Steering pin of a container carrier's wheel, one above and one below each axle end.

- Datum: the knuckle's outer seat; depths are measured into the knuckle.
- Knuckle lug: 70 mm bore, 45 thick, four M16 threads on a 126 circle at 45°.
- Bush in the axle: 70.04 mm bore from depth 61 to 130, with a grease groove at 90. A cap closes it from depth 121.
- The pin is fixed in the knuckle and turns in the bush, up to 35° each way.
- Load: about 150 kN sideways, centred at depth 89. Separate bearings take the thrust.
- Grease comes from outside through an M10 x 1 nipple.
- One pin on each axle also carries a sensor magnet on an M8 stud, on the pin's axis.
- Salt water and grit.
- 1,600 a year, all alike.

The pin stands out of the lug like a short cantilever. From the lug's inner face to the load is 44 mm, so 150 kN gives 6.6 kN·m and about 200 MPa in a 70 mm section. That, and a surface that must outlast grit, leads to 42CrMo4 with an induction-hardened, ground journal of 69.97 mm. It runs with 0.07 mm of clearance.

A 154 x 20 flange takes the four screws. Cutting it from bar would waste most of the metal, and 1,600 a year carry a forging die. Under the flange a groove 1 mm deep with a rounded root lets the grinding wheel run out and starts no quench crack.

The pin ends at 119, 2 mm before the cap. A 9 mm grease way lies 20 mm off the axis, which leaves the centre free for the magnet's thread. A 4 mm cross hole meets the bush's groove at 90.

The model, in CadQuery:

```python
"""Kingpin."""

import cadquery as cq

RELIEF_DEPTH, RELIEF_FLAT, RELIEF_L, RELIEF_R = 1, 2, 5, 0.8  # under the head of each hardened pin
NIPPLE_D, GREASE_D = 10, 9  # grease nipples M10 x 1, DIN 71412
KINGPIN_D = 70
KINGPIN_FLANGE = (154, 20)
KINGPIN_PCD = 126
GREASE_AT = 20
GREASE_Z = -90
BEAM = 200
AXLE_LUG = (280, 140, 60)
KING_BUSH_FLANGE = (95, 4.5)
THRUST = (70, 95, 14.5)
FACING = 2.5
KNUCKLE_T = 50
LUG_FACE = BEAM / 2 + AXLE_LUG[2] - FACING
SHIM = (70, 90, 1)  # shims DIN 988 set the end play
KNUCKLE_GAP = LUG_FACE + KING_BUSH_FLANGE[1] + THRUST[2] + SHIM[2] - FACING  # the inner faces of a knuckle's lugs
CLEAR = {3: 3.4, 5: 5.5, 6: 6.6, 8: 9, 10: 11, 12: 13.5, 16: 17.5, 20: 22, 24: 26}  # clearance holes, ISO 273

KINGPIN_R, KINGPIN_L = KINGPIN_D / 2 - 0.015, KNUCKLE_GAP + KNUCKLE_T - FACING - BEAM / 2 - 3.5

flange_r, top = KINGPIN_FLANGE[0] / 2, KINGPIN_FLANGE[1]
root = KINGPIN_R - RELIEF_DEPTH

# The groove in which the grinding wheel runs out; its rounded root starts no crack in the quench.
pin = (
    cq.Workplane("XZ")
    .moveTo(0, top)
    .lineTo(flange_r - 1, top)
    .lineTo(flange_r, top - 1)
    .lineTo(flange_r, 0)
    .lineTo(root + RELIEF_R, 0)
    .tangentArcPoint((root, -RELIEF_R), relative=False)
    .lineTo(root, -RELIEF_FLAT)
    .lineTo(KINGPIN_R, -RELIEF_L)
    .lineTo(KINGPIN_R, 2 - KINGPIN_L)
    .lineTo(KINGPIN_R - 2, -KINGPIN_L)
    .lineTo(0, -KINGPIN_L)
    .close()
    .revolve(360, (0, 0, 0), (0, 1, 0))
)

bolt_holes = (
    cq.Workplane("XY")
    .polarArray(KINGPIN_PCD / 2, 45, 360, 4)
    .circle(CLEAR[16] / 2)
    .extrude(top)
)
pin = pin.cut(bolt_holes)

# The grease way from the nipple to the journal
pin = (
    pin.faces(">Z")
    .workplane(origin=(GREASE_AT, 0, 0))
    .cboreHole(GREASE_D, NIPPLE_D, 12, top - GREASE_Z + 5)
)
cross_hole = (
    cq.Workplane("YZ", origin=(GREASE_AT, 0, GREASE_Z))
    .circle(4 / 2)
    .extrude(KINGPIN_D / 2 + 1 - GREASE_AT)
)
pin = pin.cut(cross_hole)

# The seat of the angle sensor's magnet, M8 x 1.25, with the drill's point
magnet_seat = (
    cq.Workplane("XZ")
    .polyline([
        (0, top),
        (8 / 2, top),
        (8 / 2, top - 14),
        (6.8 / 2, top - 14),
        (6.8 / 2, top - 18),
        (0, top - 18 - 6.8 * 0.18),
    ])
    .close()
    .revolve(360, (0, 0, 0), (0, 1, 0))
)
pin = pin.cut(magnet_seat)

result = pin
```
